Under a pool robot, water is drawn in through a slot of 150 x 25 mm. We want a low wall round it that keeps some suction under the robot, about 0.65 kPa, to press it on to floor and walls. Two identical pieces, one turned by 180°, shall form the ring.

Datum: the slot's middle, on the underside of the tub's floor, which is 2.8 mm thick and 16 mm above the tracks' tread. Each piece has seven holes of 4.4 mm: at y = -32 with x = -96, -48, 0, 48 and 96, and at x = ±102 with y = -8. Other flaps start at y = -45.

The pool's floor has joints and steps of up to 5 mm, and the ring must pass over them or give way. Chlorinated or salt water. Quantity: 40,000 pieces a year.

EPDM bends at a step that is too high, recovers, and lasts in chlorinated water. Each skirt is pressed in one piece with its own fixings.

A 2 mm base lies against the floor and covers the holes. A wall 2.2 mm thick at its root reaches 9 mm below the floor, so its edge runs 7 mm above the tread and clears the 5 mm steps. At 0.65 kPa a wall that short bends by only about 0.1 mm.

The long wall stands on the outer side of the base, to enclose more area. Its ends turn in toward the other skirt and stop 0.5 mm short of the middle, which leaves a 1 mm gap between the two pieces.

Seven knobs are pulled through the holes. Their necks are 4.4 mm thick and 2.8 mm long, as the floor is, and their 6 mm heads taper to a 3.5 mm tail. The knobs are soft enough to strip out of the mould.

A head that only tapers to 2.4 mm can't be pulled: when it meets the edge of its hole, its tip is still 1.2 mm short of the floor's upper side, and nothing stands out to grip. So each head has a tail 3.5 mm thick and 15 mm long. It slips through the hole and stands 13 mm out of the floor before the head meets the edge, and it is cut off at the head once the knob is in.

CAD program (CadQuery, mm):

```python
"""Skirt. Its ends turn toward the other skirt, and nearly meet it.

The origin is the middle of the row of five knobs, on the underside of the floor: y = 0 here is y = -32 from the slot's middle.
SKIRT_Y counts from the robot's own origin, where the slot's middle is at y = -42; FLOOR_Z and SKIRT_GAP are heights above the tread.
"""

import math
import cadquery as cq

FLOOR_Z = 16
TUB_WALL = 2.8
SKIRT_Y, SKIRT_X, SKIRT_GAP = (-74, -10), 102, 7  # the two skirts ring the intake, and hold 0.65 kPa of suction under it
SKIRT_KNOBS = [(x, 0) for x in (-96, -48, 0, 48, 96)] + [(x, 24) for x in (-SKIRT_X, SKIRT_X)]
KNOB_HOLE = 4.4
TAIL_D, TAIL_L = 3.5, 15  # each knob is pulled in by its tail, which is then cut off at the head


def tan(degrees):
    return math.tan(math.radians(degrees))


def pad(width, length, height, draft):
    """A block or rib that narrows by its draft; a negative height hangs down."""
    less = abs(height) * tan(draft)
    return (
        cq.Workplane("XY")
        .rect(width, length)
        .workplane(offset=height)
        .rect(width - 2 * less, length - 2 * less)
        .loft(ruled=True)
    )


def knob(wall):
    return (
        cq.Workplane("XZ")
        .polyline([(0, 0), (KNOB_HOLE / 2, 0), (KNOB_HOLE / 2, wall), (3, wall), (3, wall + 0.6), (TAIL_D / 2, wall + 3.4), (TAIL_D / 2, wall + 3.4 + TAIL_L), (0, wall + 3.4 + TAIL_L)])
        .close()
        .revolve(360, (0, 0, 0), (0, 1, 0))
    )


leg = (SKIRT_Y[1] - SKIRT_Y[0]) / 2 - 0.5

skirt = cq.Workplane("XY").rect(2 * SKIRT_X + 12, 12).extrude(-2).edges("|Z").fillet(2)
skirt = skirt.union(pad(2 * SKIRT_X + 4.2, 2.2, SKIRT_GAP - FLOOR_Z, draft=1.5).translate((0, -4.8, 0)))
for side in (-1, 1):
    foot = cq.Workplane("XY").center(side * SKIRT_X, leg / 2).rect(12, leg).extrude(-2)
    skirt = skirt.union(foot)
for side in (-1, 1):
    rib = pad(2.2, leg + 5.9, SKIRT_GAP - FLOOR_Z, draft=1.5)
    skirt = skirt.union(rib.translate((side * (SKIRT_X + 1), (leg - 5.9) / 2, 0)))
for x, y in SKIRT_KNOBS:
    skirt = skirt.union(knob(TUB_WALL).translate((x, y, 0)))

result = skirt
```
